Battery lid that also carries the power electronics, 6 kg; 100 a year. Machine coordinates x, y.

Case below: 607 x 360, centred at (94,0), with foam seal on its edge. M8 screws: x 94 ±317.5, y 0 and ±120, scattering 1 mm. Lifting eyes: y ±150 to ±159 at both ends, from x 94 ±306.5 outward. Hull: y ±197; rear wall x -237, with glands at y ±76 that reach 9 in. Keep 5 clear.

M4 screw patterns:
- plug 130x42 (-55,0)
- management 150x86 (155,-115)
- fuses 100x22 (-150,-70), 74x16 (-160,-108)
- relay 62x36 (-150,-152)
- contactor 70x42 (25,-64)
- distribution 158x46 (120,0)
- tiller controller 180x106 (65,110)
- converters 100x56 (-95,142), 62x36 (203,110)
- driver 60x42 (-130,72)
- traction controllers 140x86 (320,±110)
- board standoffs, 4.2 holes, 90x70 (-55,-136)

Glands: M20 (-182,±26.5), M16 (240,0). Vent: M12 (300,0).

The lid is screwed only at its ends, yet it must press on a seal along 607 mm. So its long edges are folded up, 29 mm high over all, and stay straight between the screws. They reach y ±191, 6 mm short of the hull.

I use 4 mm aluminium 5052, laser-cut and folded twice. It is light to lift out with the electronics on it, spreads the controllers' heat, and is thick enough to tap M4 straight into: 52 threads, which need no nuts inside the sealed battery.

Each end has a tongue 290 mm wide that passes between the lifting eyes. Its screw holes are open slots, 10 mm wide, so the lid takes up the hull's scatter. Notches 40 mm wide and 9 mm deep let it pass the rear wall's glands on its way up. I cut both ends alike. The tongue stops 5.5 mm from the rear wall.

Each of the four shoulders beside the tongues has a notch 4 mm deep, from the tongue out to y ±164. Without it they would end at x 94 ±305.5, 1 mm from the lifting eyes instead of 5. The lid still covers 4 mm of the case's 6 mm end wall there, so the seal stays pressed. The traction controllers' screws at x 390, y ±153 keep 3.5 mm of metal to the notch.

Gland and vent holes are 0.2 mm over their threads.

CAD program (CadQuery, mm):

```python
"""Electrics tray."""

import math

import cadquery as cq

BEND_R = {1.5: 2, 2: 2, 3: 3.5, 4: 5, 5: 6, 6: 6}  # inner bend radius for each thickness of sheet
TOOL_LEAD_HOLE = (65, 470)
WALL_HOLE_Y = 76
CELL = (71, 174, 205)
CELL_ROWS = 8
CELL_POLES = 123
PACK_X = 94
ROW_Y = 88
CELL_GAP = 3
CELL_PITCH = CELL[0] + CELL_GAP
STACK_L = CELL_ROWS * CELL_PITCH + CELL_GAP
PACK_END_T = 6
PACK_L, PACK_W = STACK_L + 2 * PACK_END_T, 360
PACK_LIP = 22
LIP_Y = 150
EYE_NOTCH = (4, 164)  # depth, and reach from the middle: keeps the shoulders 5 clear of the lifting eyes
TRAY_T = 4
TRAY_RIM = 20
TRAY_SCREW_X = PACK_L / 2 + 14
TRAY_SCREW_Y = (-120, 0, 120)
SCREW_SLOT, GLAND_NOTCH = 10, (9, 40)  # open slots take up the scatter of the hull, and notches pass the glands in its rear wall
UNITS = {  # length, width, height, the places on the tray, the covered studs, and the keyed sockets
    "Battery plug": (140, 56, 28, [(-55, 0)], ("pack +", "pack -", "+", "-"), ()),
    "Battery management unit": (160, 100, 26, [(155, -115)], ("charge", "control", "pack", "load"), ("cells", "bus")),
    "Main fuse": (110, 36, 34, [(-150, -70)], ("in", "out"), ()),
    "Branch fuses": (84, 30, 30, [(-160, -108)], ("in", "charge", "control"), ()),
    "Charge relay": (72, 50, 30, [(-150, -152)], ("pack", "socket"), ("pilot", "interlock")),
    "Contactor": (80, 56, 56, [(25, -64)], ("in", "out"), ("coil",)),
    "Distribution block": (168, 60, 34, [(120, 0)], ("hitch +", "hitch -", "right +", "right -", "left +", "left -", "tiller +", "tiller -", "+", "-"), ("gauge", "fans")),
    "Tiller controller": (190, 120, 52, [(TOOL_LEAD_HOLE[0], 110)], ("+", "-"), ("bus in", "bus out")),
    "Hitch converter": (110, 70, 34, [(-95, 142)], ("+", "-"), ("24 V",)),
    "Control converter": (72, 50, 24, [(203, 110)], ("+", "-"), ("12 V", "key")),
    "Actuator driver": (70, 56, 24, [(-130, 72)], (), ("actuator", "24 V", "bus in", "bus out")),
    "Traction controller": (150, 100, 44, [(320, -110), (320, 110)], ("+", "-"), ("brake", "motor", "bus in", "bus out")),
}
BOARD_AT = (-55, -136)
BOARD_SCREWS = (90, 70)
STANDOFF_D = 4.2
CELL_X = [PACK_X + (k - (CELL_ROWS - 1) / 2) * CELL_PITCH for k in range(CELL_ROWS)]
INNER_POLE = ROW_Y - CELL_POLES / 2
LUG_REACH = 17
POWER_GLANDS, LOOM_AT, BATTERY_VENT = [(CELL_X[0] - LUG_REACH, s * INNER_POLE) for s in (-1, 1)], (240, 0), (300, 0)
POWER_GLAND, LOOM_GLAND, SIGNAL_GLAND = (20, 25, 27, 13, 26, 6), (16, 20, 24, 10.5, 22, 5), (12, 15, 21, 7, 18, 5)  # thread, flats, height, bore; the lock nut's flats and height
SIDES = (-1, 1)  # right, left


def edge_flange(y, length, thickness, rim):
    """An upward edge flange, with its bend, on the left edge of a sheet that lies on the XY plane."""
    inner = BEND_R[thickness]
    outer = inner + thickness
    s = math.sqrt(0.5)
    return (
        cq.Workplane("YZ", origin=(PACK_X, 0, 0))
        .moveTo(y, 0)
        .threePointArc((y + outer * s, outer - outer * s), (y + outer, outer))
        .lineTo(y + outer, outer + rim)
        .lineTo(y + inner, outer + rim)
        .lineTo(y + inner, outer)
        .threePointArc((y + inner * s, outer - inner * s), (y, thickness))
        .close()
        .extrude(length / 2, both=True)
    )


def holes(diameter, places):
    """Cutters for round holes in the tray."""
    return cq.Workplane("XY").pushPoints(places).circle(diameter / 2).extrude(TRAY_T)


def rounded_plates(length, width, radius, places):
    """Plates with rounded corners, placed from the middle of the pack."""
    return (
        cq.Workplane("XY", origin=(PACK_X, 0, 0))
        .pushPoints(places)
        .rect(length, width)
        .extrude(TRAY_T)
        .edges("|Z")
        .fillet(radius)
    )


def grid(width, height, centre=(0, 0)):
    return [(centre[0] + i * width / 2, centre[1] + j * height / 2) for i in SIDES for j in SIDES]


def unit_screws(name, centre=(0, 0)):
    length, width = UNITS[name][:2]
    return grid(length - 10, width - 14, centre)


tip = PACK_L / 2 + PACK_LIP
eye_notches = rounded_plates(2 * EYE_NOTCH[0], 2 * EYE_NOTCH[1], 3, [(end * (PACK_L + 4) / 2, 0) for end in SIDES])
tongue = rounded_plates(PACK_L + 2 * PACK_LIP, 2 * LIP_Y - 10, 6, [(0, 0)])  # between the lifting eyes

# The open screw slots and the gland notches in the ends of the lid
screw_slots = (
    cq.Workplane("XY", origin=(PACK_X, 0, 0))
    .pushPoints([(end * tip, y) for end in SIDES for y in TRAY_SCREW_Y])
    .slot2D(2 * (tip - TRAY_SCREW_X + 3) + SCREW_SLOT, SCREW_SLOT)
    .extrude(TRAY_T)
)
gland_notches = rounded_plates(2 * GLAND_NOTCH[0], GLAND_NOTCH[1], 4, [(end * tip, s * WALL_HOLE_Y) for end in SIDES for s in SIDES])

flange = edge_flange((PACK_W + 4) / 2, PACK_L + 4, TRAY_T, TRAY_RIM)

tray = (
    cq.Workplane("XY", origin=(PACK_X, 0, 0))
    .box(PACK_L + 4, PACK_W + 4, TRAY_T, centered=(True, True, False))
    .cut(eye_notches)
    .union(tongue)  # the tongue fills its middle again
    .cut(screw_slots)
    .cut(gland_notches)
    .cut(holes(4, [p for name, unit in UNITS.items() for centre in unit[3] for p in unit_screws(name, centre)]))
    .cut(holes(STANDOFF_D, grid(*BOARD_SCREWS, BOARD_AT)))
    .cut(holes(POWER_GLAND[0] + 0.2, POWER_GLANDS))
    .cut(holes(LOOM_GLAND[0] + 0.2, [LOOM_AT]))
    .cut(holes(SIGNAL_GLAND[0] + 0.2, [BATTERY_VENT]))
    .union(flange)
    .union(flange.mirror("XZ"))
)

result = tray
```
